Each arm tip of our quadcopter needs a foot that also shields it in crashes. Lengths count outward from the motor axis.

The arm is 5 mm thick. Its tip is widest, 20.6 mm, at 6.5 mm and ends at 21.7 mm in a rounded nose. On the axis is a 6.4 mm hole, into whose upper 2 mm the motor's shaft clip reaches. The motor's foot, 26 mm across, lies on top. Four M3 button heads, 5.7 mm across, bear on the underside 8 to 9.5 mm from the axis, at 45° to the arm.

Other screw heads on the frame hang 4.15 mm below the arm's underside and must stay off the ground. A hard landing on one corner gives 66 N. Teams swap guards by hand with the motor in place. That makes 1,200 a year; rubbery filament cannot be printed here.

A guard that goes on by hand and survives gravel has to be elastic, so it is moulded in TPU as a boot. Its pocket is 0.2 mm smaller than the arm tip. The 1.6 mm walls reach back past the tip's widest point, so they hug it.

A peg, 6.3 mm in diameter and 2.8 mm high, catches in the shaft hole and leaves 2.2 mm above it for the clip. The peg's inner side slopes at 30°, so the arm bends the heel aside as the guard is pushed on. Pulling the heel down releases it.

The foot is 5 mm deep, which keeps the frame's screw heads 0.85 mm off flat ground. Two 6 mm wells pass right through it for the outer motor screws, and the short heel clears the inner ones. The cap over the tip starts 13 mm from the axis, so a 26 mm motor foot lies flat.

The part in CadQuery (millimetres):

```python
"""Arm guard. A soft boot. About the motor axis, z = 0 at the arm's underside."""

import math
import cadquery as cq

WHEELBASE = 230
MOTOR_AT = WHEELBASE / 2
ARM_ANGLE = 42  # from the cross axis: a wide X
ARM_T = 5
FOOT_H = 5  # guard, below the arm
SQUEEZE = 0.2  # by which a soft seat is smaller than what it grips
ROOT_W, NECK_W, POINT_R, SHOULDER_R = 12, 10.2, 1, 2
ROOT_GAP = 0.1  # between neighbouring roots
MOTOR_PCD = (16, 19)  # M3 motor patterns 16 and 19
SHAFT_HOLE_D = 6.4
NECK_AT, NECK_R = -17.5, 20
PAD_CORNERS = [(-7, 10.6, 3), (0, 9, 15), (7.3, 10.6, 6), (28.5, 0, 5.5)]  # along, across, radius
GUARD_WALL, GUARD_CAP, GUARD_MOUTH = 1.6, 1.8, 3.5  # the walls hug the pad's outer lobes and end below the motor's seat
CAP_EDGE, CAP_CHAMFER = [(12.7, 0, 8), (16.5, 13, 0)], 0.5  # clears a motor's foot up to 26 across; its bell turns above the cap
CAP_LEAD = (1.6, 0.8)  # long, high: lifts the cap onto the arm's tip
HEEL = (-4.9, 0, 4)  # clear of the inner motor screws; pulled down, it frees the guard with the motor in place
SOLE_SET_BACK = 1.8
PEG_D, PEG_H = 6.3, 2.8  # its outer side catches in the arm's shaft hole
PEG_RAMP = 30  # its inner side slopes down to the foot, so that the arm's tip bends the heel aside
WELL_D = 6  # right through the foot: all four M3 x 8 motor screws bear on the arm
SLOPE = math.tan(math.radians(ARM_ANGLE))


def turned(x, y, angle=ARM_ANGLE):
    """A point along and across an arm, in the frame's plan."""
    c, s = math.cos(math.radians(angle)), math.sin(math.radians(angle))
    return x * c - y * s, x * s + y * c


def rear_too(corners):
    """Corners at +y and their mirror image."""
    return corners + [(x, -y, r) for x, y, r in reversed(corners) if y]


def outline(corners):
    """A wire through corners (x, y, radius)."""
    area = sum(a[0] * b[1] - b[0] * a[1] for a, b in zip(corners, corners[1:] + corners[:1]))
    points = [cq.Vector(x, y, 0) for x, y, _ in (corners if area > 0 else corners[::-1])]
    face = cq.Face.makeFromWires(cq.Wire.makePolygon(points, close=True))
    for x, y, r in corners:
        if r:
            corner = min(face.Vertices(), key=lambda v: math.dist((v.X, v.Y), (x, y)))
            face = face.fillet2D(r, [corner])
    return face.outerWire()


def prism(wire, height):
    """A wire's inside, extruded from z = 0."""
    return cq.Workplane(obj=wire).toPending().extrude(height)


def motor_slots(width, angles, height):
    """Radial slots about the motor axis."""
    slots = cq.Workplane()
    length = (MOTOR_PCD[1] - MOTOR_PCD[0]) / 2 + width
    for angle in angles:
        x, y = turned(sum(MOTOR_PCD) / 4, 0, angle)
        slots = slots.add(cq.Workplane(origin=(x, y, 0)).slot2D(length, width, angle).extrude(height))
    return slots.combine()


def arm_outline():
    """About the motor axis. The root is a right angle that comes to bear on a neighbour after a side blow"""
    x, y = turned(ROOT_GAP / 2, ROOT_GAP / 2, -ARM_ANGLE)
    x, half = x - MOTOR_AT, ROOT_W / 2
    root = [(x + (half + y) / SLOPE, -half, SHOULDER_R), (x, y, POINT_R), (x + (half - y) * SLOPE, half, SHOULDER_R)]
    return outline(root + rear_too([(NECK_AT, NECK_W / 2, NECK_R), *PAD_CORNERS]))


pocket_h, cap_at = ARM_T - SQUEEZE, CAP_EDGE[0][0]
arm = arm_outline()
pocket = arm.offset2D(-SQUEEZE / 2)[0]
shoe = arm.offset2D(GUARD_WALL - SQUEEZE / 2)[0]
beyond_mouth = cq.Workplane("YZ", origin=(GUARD_MOUTH, 0, 0)).rect(WHEELBASE, WHEELBASE).extrude(WHEELBASE)
toe = prism(shoe, pocket_h + GUARD_CAP).intersect(beyond_mouth)
mouth = toe.faces("<X").edges(">Z").val().Length() / 2

# foot, leaning back from the tip and narrowing to the heel
guard = (
    cq.Workplane(obj=cq.Solid.extrudeLinear(shoe, [], cq.Vector(-SOLE_SET_BACK, 0, -FOOT_H)))
    .intersect(prism(outline(rear_too([HEEL, (GUARD_MOUTH, mouth, 0), (PAD_CORNERS[-1][0], 3 * mouth, 0)])), -FOOT_H))
    .cut(motor_slots(WELL_D, (45, -45), -FOOT_H))
)

# walls and cap round the arm's tip
cap_opening = prism(outline(rear_too([*CAP_EDGE, (0, CAP_EDGE[-1][1], 0)])), GUARD_CAP).translate((0, 0, pocket_h))
lead = (
    cq.Workplane("XZ")
    .polyline([(cap_at, pocket_h), (cap_at + CAP_LEAD[0], pocket_h), (cap_at, pocket_h + CAP_LEAD[1])])
    .close()
    .extrude(mouth, both=True)
)
guard = (
    guard.union(toe.faces(">Z").edges("not <X").chamfer(CAP_CHAMFER))
    .cut(prism(pocket, pocket_h))
    .cut(cap_opening)
    .cut(lead)
)

ramp_end = -SHAFT_HOLE_D / 2 + PEG_H / math.tan(math.radians(PEG_RAMP))
below_ramp = (
    cq.Workplane("XZ")
    .polyline([(-SHAFT_HOLE_D / 2, 0), (ramp_end, PEG_H), (SHAFT_HOLE_D / 2, PEG_H), (SHAFT_HOLE_D / 2, 0)])
    .close()
    .extrude(PEG_D, both=True)
)
peg = cq.Workplane().circle(PEG_D / 2).extrude(PEG_H).intersect(below_ramp)

result = guard.union(peg)
```
